A magnetic base is switched by a lever that turns a rotor in its bore. The front cover closes the bore, carries the lever and limits its turn. The datum is the base's front face, on the bore's axis.

- Base face 30 mm wide and 36 high, with the axis 18.5 mm above the bottom. Bore 20 mm.
- Two tapped M2.5 holes at 9.3 mm across and 9.3 mm up or down, on one diagonal, for countersunk screws 6 mm long, with 4 mm in the thread.
- Lever hub 17 mm in diameter, with a 2 mm wall. A gap of 133 degrees is cut in the wall behind the face, and the lever must turn 93 degrees.
- A keeper on the lever turns 2.2 mm behind the face.
- The lever's bar sweeps 3 mm in front of it.
- A face plate, 24.5 mm square and 0.5 thick, hides the screws.
- Stop torque 0.7 N m. The cover spans both magnetic poles. Chips and oil.
- 4,000 a year.

As the cover bridges the two poles, it has to be non-magnetic. Glass-filled nylon does that, and one moulding gives the bearing, the stop and the recess together.

The plate is 27 mm square and 2.5 mm thick, which leaves 0.5 mm under the lever's bar. A 0.5 mm recess sets the face plate flush over the countersunk heads. The screws then pass through 2 mm and leave 4 in the thread.

Behind, a 19.8 mm spigot centres the cover in the bore. It is 2 mm long, 0.2 short of the keeper. The hub turns in a 17.5 mm hole.

The stop is a lug inside the spigot. It spans 133 − 93 = 40 degrees. At 7.5 mm radius, 0.7 N m pushes it with 93 N, about 8 MPa in shear over its 6 x 2 mm root. The outer edge has 1 degree of draft. With its two diagonal screws, the cover also fits upside down, which the fitter must watch.

The model, in OpenSCAD:

```openscad
// Front cover.

$fn = 96;

DRAFT = 1;
BORE_D = 20;
COVER_W = 27;
COVER_T = 2.5;
COVER_R = 1.5;
PLATE_W = 24.5;
PLATE_T = 0.5;
PLATE_R = 0.8;
COVER_SCREW = 2.5;
COVER_SCREW_AT = 9.3;
HUB_D = 17;
HUB_HOLE = 17.5;
HUB_WALL = 2;
LUG_H = 2;
LUG_ANGLE = 40;

eps = 0.01;

// A wedge of that angle about +Y.
function sector(angle, reach = 20) =
    let (x = reach * sin(angle / 2), y = reach * cos(angle / 2))
    [[0, 0], [x, y], [0, reach], [-x, y]];

module cover() {
    at = COVER_W / 2 - COVER_R;
    hull()
        for (x = [-at, at], y = [-at, at])
            translate([x, y, 0])
                cylinder(h = COVER_T, r1 = COVER_R, r2 = COVER_R - COVER_T * tan(DRAFT));
}

module plate() {
    translate([0, 0, COVER_T - PLATE_T])
        linear_extrude(PLATE_T + eps)
            offset(r = PLATE_R) offset(delta = -PLATE_R)
                square(PLATE_W + 0.3, center = true);
}

// spigot that keeps the rotor in
module spigot() {
    translate([0, 0, -LUG_H])
        cylinder(h = LUG_H + eps, r = BORE_D / 2 - 0.1);
}

module hole() {
    cylinder(h = 4 * COVER_T, d = HUB_HOLE, center = true);
}

// stop lug
module lug() {
    translate([0, 0, -LUG_H])
        linear_extrude(LUG_H)
            intersection() {
                difference() {
                    circle(r = HUB_HOLE / 2 + 0.5);
                    circle(r = HUB_D / 2 - HUB_WALL);
                }
                polygon(sector(LUG_ANGLE));
            }
}

// countersunk 90 degree screw hole, going down from z = 0
module screw_hole() {
    csk_r = 1.12 * COVER_SCREW;
    translate([0, 0, -COVER_T])
        cylinder(h = COVER_T + eps, d = COVER_SCREW + 0.4);
    translate([0, 0, -csk_r])
        cylinder(h = csk_r + eps, r1 = 0, r2 = csk_r + eps);
}

difference() {
    union() {
        difference() {
            union() {
                difference() {
                    cover();
                    plate();
                }
                spigot();
            }
            hole();
        }
        lug();
    }
    for (s = [-1, 1])
        translate([s * COVER_SCREW_AT, s * COVER_SCREW_AT, COVER_T - PLATE_T])
            screw_hole();
}
```
